A small LED spotlight tilts under the arm of a microscope stand. Its body is needed. Origin: where the tilt axis crosses the beam; forward is with the light.
- Two M4 pivot screws enter along the tilt axis, one each side; their shoulders stop 26.5 mm from the centre and carry 4.7 mm of thread beyond a 1.3 mm relief
- The arm's cheeks are 54 mm apart
- Collimator lens: 37 mm across at its front, 21 mm deep, front face 16.5 mm forward; held by adhesive, with at least 32 mm of it left clear
- A flat back plate closes the body 6 mm behind the axis, with M3 screws at ±18, ±18 mm that enter 5 mm
- The LEDs give off up to 1.5 W, which must leave through the body
- Users push it by its front edge
- 3,000 a year

The body has to hold a lens, take threads and carry heat away, so it is aluminium. At 3,000 a year a pressure die casting in A380 gives the box, bosses and window in one shot.

It is 46 mm square and 25 mm long, with 2.5 mm walls. Its cavity widens to the open rear, so the core pulls out that way, and the outside narrows forward by 1° for the die.

The front wall has a 33 mm window. That leaves a lip of nearly 2 mm in front of the lens, which is glued against it from inside.

A 2.5 mm wall is too thin for the pivot threads. A pad on each side brings the metal out to 26.6 mm, which gives about 6 mm of M4 thread and still clears the cheeks. Four corner bosses, 7.5 mm across, take the back plate's screws and stand clear of the round lens.

Users push the lamp by its outer front edge, where a plain casting would put a sharp, square corner under their fingers. The edge is therefore rounded to 1 mm all round; the 2.5 mm front wall has room for that.

CAD program (CadQuery, mm):

```python
"""Lamp housing."""

from math import radians, tan
import cadquery as cq

SIDES = (1, -1)
PITCH = {3: 0.5, 4: 0.7, 5: 0.8, 6: 1}
lamp_tap = 7
draft, core_draft = 1, 2
lamp_w = 46
lamp_r = 4
lamp_front = 19
lamp_rear = -6
lamp_wall = 2.5
lamp_edge_r = 1  # outer front edge, where users push
lamp_pad_y = 26.6
window_d = 33
lamp_screws = [(sx * 18, sy * 18) for sx in SIDES for sy in SIDES]


def drafted(d, z0, z1, angle=core_draft):
    """A boss or cored hole that is d across at z0 and widens toward z1."""
    wide = d / 2 + abs(z1 - z0) * tan(radians(angle))
    low, high = (d / 2, wide) if z1 > z0 else (wide, d / 2)
    cone = cq.Solid.makeCone(low, high, abs(z1 - z0), pnt=cq.Vector(0, 0, min(z0, z1)))
    return cq.Workplane(obj=cone)


def tapped(body, points, size, depth):
    """A blind tapped hole, downward: the drill goes three pitches past the thread."""
    return (
        body.pushPoints(points)
        .hole(size, depth)
        .pushPoints(points)
        .hole(size - PITCH[size], depth + 3 * PITCH[size])
    )


def lamp_outside():
    rear = cq.Workplane("XY", origin=(0, 0, lamp_rear))
    outline = cq.Sketch().rect(lamp_w, lamp_w).vertices().fillet(lamp_r)
    shell = rear.placeSketch(outline).extrude(lamp_front - lamp_rear, taper=draft)
    shell = shell.faces(">Z").edges().fillet(lamp_edge_r)
    # pads for the pivots
    pads = rear.rect(9, 2 * lamp_pad_y).extrude(4.5 - lamp_rear, taper=draft)
    return shell.union(pads)


def lamp_room():
    inner_w = lamp_w - 2 * lamp_wall
    outline = cq.Sketch().rect(inner_w, inner_w).vertices().fillet(2)
    room = (
        cq.Workplane("XY", origin=(0, 0, lamp_rear))
        .placeSketch(outline)
        .extrude(lamp_front - lamp_wall - lamp_rear, taper=core_draft)
        .faces(">Z")
        .edges()
        .fillet(0.8)
    )
    boss = drafted(7.5, lamp_rear, lamp_front)
    for x, y in lamp_screws:
        room = room.cut(boss.translate((x, y, 0)))
    return room.union(drafted(window_d, lamp_front, lamp_front - lamp_wall, 5))


body = lamp_outside().cut(lamp_room())

rear_face = cq.Workplane(cq.Plane((0, 0, lamp_rear), (1, 0, 0), (0, 0, -1)))
body = tapped(body.copyWorkplane(rear_face), lamp_screws, 3, lamp_tap)

pivots = cq.Workplane("XZ").circle(4 / 2).extrude(lamp_w, both=True)
result = body.cut(pivots)
```
